A hand-fed drilling head needs the toothed member that its feed pinion drives. It lies in a flat-bottomed groove 15.1 mm wide in an aluminium slide, located by a 6 mm pin that enters it by 8.5 mm. M6 screws, reaching 6.9 mm into it, stand 106 and 35 mm below that pin and 38 mm above it. The pinion has 14 teeth of module 1.5, 20°, profile shift +0.3, and is 17 mm wide; its axis is 24.45 mm from the groove's floor and travels from 151 mm below the pin to 104 mm above. At the bottom of the stroke the lower end, 167.8 mm below the pin, lands on a rubber buffer. The thrust reaches 2.5 kN, among chips and grease. We need 2,000 a year.

I start from bright C45 bar, 15 mm square, which fits the groove as bought. The teeth are milled across it and then hardened. If one tooth takes all 2.5 kN at its tip, the root, 3.66 mm thick and 15 mm wide, sees 2,500 x 3.375 / 33.5 = 250 MPa, which hardened C45 bears.

The length is 292 mm, or 62 gaps. The pinion's axis then stays 16.8 mm inside the lower end and 20 mm inside the upper one.

All fixing is from the back, so that no screw head interrupts the teeth. The tooth gaps reach down to 11.6 mm above the back. Blind holes 10 mm deep leave 1.6 mm under them if their floors are flat, and 8.5 mm of thread is enough for the screws' reach. The point of a 5 mm twist drill would go 1.5 mm deeper and leave only 0.3 mm at the upper screw. Each hole is therefore drilled until the point is 10 mm deep, squared out to that depth with a 5 mm end mill, and threaded with a bottoming tap. The pin's hole is 9 mm deep, and its floor is squared out in the same way. The pinion's tips clear the gaps by 0.37 mm.

The model, in build123d:

```python
"""Rack. Its back lies on y = 0 and its lower end on z = 0."""

import math
from build123d import *

Y = Vector(0, 1, 0)
Z = Vector(0, 0, 1)
CUT = Mode.SUBTRACT
STANDING = (Align.CENTER, Align.CENTER, Align.MIN)
PITCH = {3: 0.5, 4: 0.7, 5: 0.8, 6: 1, 8: 1.25, 10: 1.5}  # ISO 261 coarse
FEED_MODULE = 1.5
RACK_W, RACK_Z, RACK_GAPS = 15, 152.2, 62
RACK_L, RACK_THREAD, RACK_HOLE = 292, 8.5, 10
RACK_SCREW_Z = (214, 285, 358)
RACK_PIN_Z = 320
RACK_PIN_D = 6
BACKLASH = 0.06  # off each tooth


def post(d, at, length, way=Z, mode=Mode.ADD):
    """A cylinder that starts at a point."""
    with Locations(Plane(Vector(at), z_dir=way)):
        Cylinder(d / 2, length, align=STANDING, mode=mode)


def bore(d, at, depth, way=Z):
    post(d, at, depth, way, CUT)


def outline(plane, *corners):
    """A polygon of (u, v) or (u, v, corner radius)."""
    points = [c[:2] for c in corners]
    if sum(a[0] * b[1] - b[0] * a[1] for a, b in zip(points, points[1:] + points[:1])) < 0:
        points.reverse()
    with BuildSketch(plane) as sketch:
        Polygon(*points, align=None)
        for u, v, r in (c for c in corners if len(c) > 2):
            fillet(sketch.vertices().sort_by_distance((u, v, 0))[0], r)
    return sketch.sketch


pitch, slope = math.pi * FEED_MODULE, math.tan(math.radians(20))
floor, mouth = (pitch / 4 + BACKLASH / 2 + depth * FEED_MODULE * slope for depth in (-1.25, 1))
root = RACK_W - 2.25 * FEED_MODULE
with BuildPart() as rack:
    gaps = [(y, (k + 0.5) * pitch + z) for k in range(RACK_GAPS) for y, z in ((RACK_W, -mouth), (root, -floor), (root, floor), (RACK_W, mouth))]
    extrude(outline(Plane.YZ, (0, 0), (RACK_W, 0), *gaps, (RACK_W, RACK_L), (0, RACK_L)), RACK_W / 2, both=True)
    for z in RACK_SCREW_Z:
        bore(6, (0, 0, z - RACK_Z), RACK_THREAD, Y)
        bore(6 - PITCH[6], (0, 0, z - RACK_Z), RACK_HOLE, Y)
    bore(RACK_PIN_D, (0, 0, RACK_PIN_Z - RACK_Z), RACK_HOLE - 1, Y)

result = rack.part
```
